Each side of a sliding door in a delivery robot hangs on a toothed belt, and this part holds the belt's lower idler on an aluminium floor plate. From the plate's top, the idler's axis is 34 mm up and must be adjustable by 5 mm either way to tension the belt. The idler turns on a 15 mm long hub clamped by an M5 screw, is 12.7 mm wide and measures 23 mm over its flanges, and its belt runs rise 18 mm apart. M4 threads in the plate lie 24.5 mm inboard of the belt's middle, 11 mm either side of the axis. If someone forces the locked door, both runs pull up with 100 N each. Fingers must be kept out of the nip from above. Yearly need: 8,000.

Forcing the door lifts the idler with 200 N, 24.5 mm from the screws, so the foot is what bends. In 3 mm mild steel, 38 mm wide, the section through its two 4.5 mm holes sees 4,900 / 43.5 = 113 MPa. A 2 mm sheet would reach about 250 MPa and yield.

It is laser-cut, folded and zinc plated. The foot is 25 mm long and points inboard, away from the belt. The hub stands against the leg's outer face, which puts the belt's middle 7.5 mm from it.

An upright slot, 5.5 mm wide with 10 mm between the centres of its ends, gives the 5 mm of adjustment each way. The M5 screw clamps the hub wherever the tension is right.

The leg ends in a tongue that folds out over the idler. At 12 mm wide it fits between the runs, and its flat underside, 52 mm up, clears the flanges by 1.5 mm at the highest setting. The tightest place is the bend: its 3 mm inner radius clears the rim of the flange beside the leg by only 0.6 mm there. It covers the nip without a separate guard.

The part in CadQuery (millimetres):

```python
"""Idler bracket. Its origin is the heel, on the tower floor; the slot sets the belt's tension."""

import cadquery as cq

WALL = 3  # of all mouldings
TRIM_TOP = 250
SKIN_TOP = 884
BELT_PITCH = 3
BELT_TEETH = 430
PULLEY_TEETH = 20
IDLER_L = 15
BELT_SPAN = (BELT_TEETH - PULLEY_TEETH) * BELT_PITCH / 2
PILLOW_H = 15
IDLER_FEET, FOOT_HOLE, FOOT_L = (-11, 11), 17, 25
PLATE_T = 3
FLOOR_TOP = TRIM_TOP - WALL
ROOF_TOP = SKIN_TOP - WALL
SHAFT_Z = ROOF_TOP + PILLOW_H
IDLER_Z = SHAFT_Z - BELT_SPAN
CLEAR = {3: 3.4, 4: 4.5, 5: 5.5, 6: 6.6, 8: 9}  # clearance holes

axle = IDLER_Z - FLOOR_TOP
guard = axle + 18
bend = 2 * PLATE_T  # outer radius of the folds; the inner one is PLATE_T

plate = (
    cq.Workplane("XZ")
    .moveTo(-FOOT_L, 0)
    .lineTo(-bend, 0)
    .tangentArcPoint((0, bend), relative=False)
    .lineTo(0, guard - PLATE_T)
    .lineTo(-PLATE_T, guard - PLATE_T)
    .lineTo(-PLATE_T, bend)
    .tangentArcPoint((-bend, PLATE_T), relative=False)
    .lineTo(-FOOT_L, PLATE_T)
    .close()
    .extrude(19, both=True)
)

# a tongue between the belt's runs keeps fingers out of the nip
tongue = (
    cq.Workplane("XZ")
    .moveTo(0, axle)
    .lineTo(0, guard - PLATE_T)
    .tangentArcPoint((PLATE_T, guard), relative=False)
    .lineTo(IDLER_L, guard)
    .lineTo(IDLER_L, guard + PLATE_T)
    .lineTo(PLATE_T, guard + PLATE_T)
    .tangentArcPoint((-PLATE_T, guard - PLATE_T), relative=False)
    .lineTo(-PLATE_T, axle)
    .close()
    .extrude(6, both=True)
)

slot = (
    cq.Workplane("YZ", origin=(0, 0, axle))
    .slot2D(10 + CLEAR[5], CLEAR[5], 90)
    .extrude(-PLATE_T)
)
holes = (
    cq.Workplane("XY")
    .pushPoints([(-FOOT_HOLE, y) for y in IDLER_FEET])
    .circle(CLEAR[4] / 2)
    .extrude(PLATE_T)
)

bracket = plate.union(tongue).cut(slot).cut(holes)

result = bracket
```
